This upright wall joins a tracked mower's top rail to its track beam and carries the drive motor. We need 600 a year. x runs rearward from mid-machine, z up from the ground.

- Rails, 30 high with tops at z 360: x -492 to 224 and 375 to 475. A 60 high cross tube closes the front, x -522 to -492.
- Three ribs, 40 × 12, stand against the inner face up to z 330.
- Track beam: its 4 mm flange meets the outer face, top at z 155, x -440 to 428.
- Gearmotor at (299, 306): 62 mm snout, four M10 on a 90 circle, at 45 degrees to x and z, 250 N m peak. A pad 124 high backs it.
- Crank screws at (-396, 345) and (24, 345), heads 17.5 across, seat on the rail. The track runs 14 mm outside the rail.
- Rear panel: M6 at (456, 222) and (456, 314). Bumper: M10 at (-434, 302) and (-342, 302).

Side load: 1.9 kN at the ground.

The side load bends the wall at the rail's underside with 1.9 kN × 0.33 m = 630 N m. The three ribs and 4 mm of plate together give 3 × 40 × 16²/6 = 5,120 mm³, so about 125 MPa. That lets me keep a flat 4 mm S235 plate, laser cut with all its holes and needing no bends.

The lower edge lies at z 140, 11 mm under the beam's flange, which leaves room for a weld below it. At the nose the plate steps up to z 300, level with the cross tube's underside. Between the two rails it rises to z 378, 10 mm above the motor's pad, again for a weld.

The snout gets a 62.6 mm hole and its bolts 11 mm. The crank screws get 19 mm holes, so their heads sink through the plate onto the rail and stay clear of the track. Most corners have radii of 10 or 20 mm.

The part in FreeCAD (millimetres):

```python
"""Side plate, drawn flat: x runs rearward from mid-machine, y is the height above the ground (the machine's z), and the thickness runs along z."""

import math

import FreeCAD as App
import Part
from FreeCAD import Vector

PLATE = 4
TUBE_H = 30
CLEAR = {3: 3.4, 4: 4.5, 5: 5.5, 6: 6.6, 8: 9, 10: 11, 12: 13}
SPROCKET_X = 299
SPROCKET_Z = 306
NOSE_X = -522
TAIL_X = 475
RAIL_TOP, NOSE_Z, SIDE_BOTTOM = 360, 300, 140
RAIL_Z = RAIL_TOP - TUBE_H / 2
RAIL_END = 224
REAR_RAIL_X = 375
PIVOT_HEAD_HOLE = 19  # the crank bolts' heads are sunk in the side plates, clear of the tracks
BUMPER_HOLES, BUMPER_Z = (-434, -342), 302
LOWER_PANEL_BOLTS = [(456, 222), (456, 314)]
DRIVE_PCD = 90
SNOUT_D = 62
PIVOT_X, PIVOT_PITCH, PIVOT_Z = -396, 420, RAIL_Z
PIVOTS = [(PIVOT_X + k * PIVOT_PITCH, PIVOT_Z) for k in (0, 1)]


def rounded(points, radii):
    """A polygon with some of its corners rounded: radii maps a corner's index to its radius."""
    points = [Vector(x, y, 0) for x, y in points]
    corners = []
    for index, p in enumerate(points):
        if index not in radii:
            corners.append((p,))
            continue
        r = radii[index]
        back = (points[index - 1] - p).normalize()
        ahead = (points[(index + 1) % len(points)] - p).normalize()
        inward = (back + ahead).normalize()
        half = back.getAngle(ahead) / 2
        setback = r / math.tan(half)
        middle = p + inward * (r / math.sin(half) - r)
        corners.append((p + back * setback, middle, p + ahead * setback))

    edges = []
    for index, corner in enumerate(corners):
        edges.append(Part.LineSegment(corners[index - 1][-1], corner[0]).toShape())
        if len(corner) == 3:
            edges.append(Part.Arc(*corner).toShape())
    return Part.Face(Part.Wire(edges))


def hole(x, y, diameter):
    return Part.makeCylinder(diameter / 2, PLATE + 2, Vector(x, y, -1))


def drive_holes():
    holes = [hole(SPROCKET_X, SPROCKET_Z, SNOUT_D + 0.6)]
    for k in range(4):
        angle = math.radians(45 + 90 * k)
        holes.append(hole(SPROCKET_X + DRIVE_PCD / 2 * math.cos(angle),
                          SPROCKET_Z + DRIVE_PCD / 2 * math.sin(angle), CLEAR[10]))
    return holes


hump = SPROCKET_Z + 72
outline = [(NOSE_X, NOSE_Z), (-458, NOSE_Z), (-428, SIDE_BOTTOM), (430, SIDE_BOTTOM), (TAIL_X, 182), (TAIL_X, RAIL_TOP),
    (REAR_RAIL_X + 8, RAIL_TOP), (REAR_RAIL_X - 14, hump), (RAIL_END + 14, hump), (RAIL_END - 8, RAIL_TOP), (NOSE_X, RAIL_TOP)]
plate = rounded(outline, {1: 20, 2: 10, 3: 10, 4: 10, 6: 10, 7: 20, 8: 20, 9: 10}).extrude(Vector(0, 0, PLATE))

holes = [hole(x, y, PIVOT_HEAD_HOLE) for x, y in PIVOTS]
holes += [hole(x, BUMPER_Z, CLEAR[10]) for x in BUMPER_HOLES]
holes += [hole(x, y, CLEAR[6]) for x, y in LOWER_PANEL_BOLTS]
holes += drive_holes()

result = plate.cut(holes)
Part.show(result)
```
